We need the turning shaft of a small motor inside a conveyor drum. It carries the rotor and drives the first planetary stage.

Positions are from the middle of the rotor core.
- Core: 70 mm long, 15.00 mm bore, shrunk on.
- Bearings: two 6001 (12 mm bore, 8 mm wide), inner faces 51 mm either side. Both inner rings turn with the shaft and are pressed on from the ends.
- Gear end: three acetal planets, module 0.8, 24 teeth, 25° pressure angle, profile shift -0.2, on a 14.4 mm radius. They occupy 70.75 to 78.75 mm and run in a fixed 60-tooth ring. The stage must give 6:1.
- A fixed shaft ends at 89.5 mm.
- Torque: 0.29 N·m continuous, 0.65 N·m at start, in both directions.
- Speed 2,800 rpm, in oil at the gear, for 20,000 hours.
- Yearly number: 10,000.

A 6:1 stage with a 60-tooth ring needs a 12-tooth sun. Three planets meet each of its teeth at 2,333 rpm relative to their carrier, so a tooth is loaded 2,333 × 3 × 60 × 20,000 = 8.4 billion times. That calls for hard teeth, so the sun is cut on the shaft itself in 16MnCr5 and case-hardened. A separate pinion this small would have little metal left round a bore.

The teeth are 11.5 mm over the tips, so the 12 mm bearing passes over them. They are 8.5 mm long and overlap the planets by 0.25 mm at each end. A profile shift of +0.2 thickens their roots and matches the planets' -0.2. Behind them the neck is 7.8 mm, just under the tooth roots, so the hob can run out.

The bar is turned at both ends, and the seats are ground after hardening: 15.025 mm for the shrunk core and 12.01 mm for the bearings, with reliefs at the shoulders.

The part in FreeCAD (millimetres):

```python
"""Rotor shaft. z = 0 is the middle of the rotor core, and the gear end points to -z.
The first sun is cut on that end; the neck lets the hob run out."""

import FreeCAD as App
import Part
from FreeCAD import Vector
from math import acos, cos, degrees, pi, radians, tan

WIDTH = 412
HOUSING_L = 26
SEAT_L = 24
COLLAR = 2
SHIM = 0.5
RELIEF_W = 2
STACK_L = 70
ROTOR_SHAFT_D, ROTOR_FIT, ROTOR_SEAT_D, NECK_D = 15, 0.025, 12.01, 7.8
ROTOR_BEARING = (12, 28, 8)
ROTOR_BEARING_Z = 16
SHIELD_L = 33
SUN_1 = (0.8, 12, 0.2, 0)
FACE, PRESSURE_ANGLE = 8, 25  # the planets' face width, and the pressure angle in degrees
THRUST, FLOAT = 0.5, 0.25  # FLOAT is also the sun's overlap at each end of the planets; THRUST only helps to place the gear
PLANET_2_L = FACE + 2 * THRUST
BOX_L = 24
BOX_SPIGOT = 2.5
POST_H = 2 * (PLANET_2_L + FLOAT)
FACE_Y = WIDTH / 2
GEAR_SHAFT_Y = -FACE_Y + HOUSING_L + SHIM
PLATE_Y = GEAR_SHAFT_Y + COLLAR + SEAT_L
BOX_Y = PLATE_Y + POST_H
PLANET_1_Y = BOX_Y + BOX_L - BOX_SPIGOT - FLOAT - FACE
FRONT_Y = BOX_Y + BOX_L + SHIELD_L
MOTOR_Y = FRONT_Y + STACK_L / 2
PINION_TIP = MOTOR_Y - PLANET_1_Y + FLOAT


def section(*points):
    """Half section to revolve about z, from (radius, z) corners."""
    corners = [Vector(r, 0, z) for r, z in points]
    return Part.Face(Part.makePolygon(corners + corners[:1]))


def teeth(wheel, inner=False):
    """Involute outline with a tooth on +x; for an inner wheel, the outline of its hole."""
    module, count, shift, thin = wheel
    alpha, pitch = radians(PRESSURE_ANGLE), module * (count / 2 + shift)
    base = module * count / 2 * cos(alpha)
    low, high = pitch - module * (0.7 if inner else 1), pitch + module
    root, tip = (low, high + module / 4) if inner else (low - module / 4, high)

    def rotate(p, angle):
        return App.Rotation(Vector(0, 0, 1), angle).multVec(p)

    def flank(r, side):
        roll = acos(base / max(r, base))
        half = (pi / 2 + 2 * shift * tan(alpha) + (thin if inner else -thin)) / count + tan(alpha) - alpha - tan(roll) + roll
        return rotate(Vector(r, 0, 0), side * degrees(half))

    edges = []
    for k in range(count):
        turn = lambda p, more=0: rotate(p, 360 * (k + more) / count)
        flanks = []
        for side in (-1, 1):
            curve = Part.BSplineCurve()
            curve.interpolate([turn(flank(low + (high - low) * i / 6, side)) for i in range(7)])
            flanks.append(curve.toShape())
        top = Part.Arc(turn(flank(high, -1)), turn(Vector(tip, 0, 0)), turn(flank(high, 1))).toShape()
        gap = Part.Arc(turn(flank(low, 1)), turn(Vector(root, 0, 0), 0.5), turn(flank(low, -1), 1)).toShape()
        edges += [flanks[0], top, flanks[1], gap]
    return Part.Face(Part.Wire(edges))


ROTOR_SHOULDER = STACK_L / 2 + ROTOR_BEARING_Z
ROTOR_END = ROTOR_SHOULDER + ROTOR_BEARING[2]
PINION_L = FACE + 2 * FLOAT


def rotor_seat():
    r = ROTOR_SEAT_D / 2
    return [((ROTOR_SHAFT_D + ROTOR_FIT) / 2, ROTOR_SHOULDER - 1), (ROTOR_SHAFT_D / 2 - 0.2, ROTOR_SHOULDER), (r - 0.2, ROTOR_SHOULDER),
            (r - 0.2, ROTOR_SHOULDER + RELIEF_W), (r, ROTOR_SHOULDER + RELIEF_W), (r, ROTOR_END - 0.5), (r - 0.5, ROTOR_END)]


shaft = section((0, ROTOR_END), *rotor_seat()[::-1], *[(r, -z) for r, z in rotor_seat()],
                (NECK_D / 2, -ROTOR_END), (NECK_D / 2, -PINION_TIP), (0, -PINION_TIP))
shaft = shaft.revolve(Vector(0, 0, 0), Vector(0, 0, 1), 360)
neck = [e for e in shaft.Edges
        if abs(e.CenterOfMass.z + ROTOR_END) < 1e-3 and abs(e.Length - pi * NECK_D) < 1e-3]
shaft = shaft.makeFillet(1, neck)

pinion = teeth(SUN_1).extrude(Vector(0, 0, PINION_L))
pinion.translate(Vector(0, 0, -PINION_TIP))
shaft = shaft.fuse(pinion).removeSplitter()

result = shaft
Part.show(result)
```
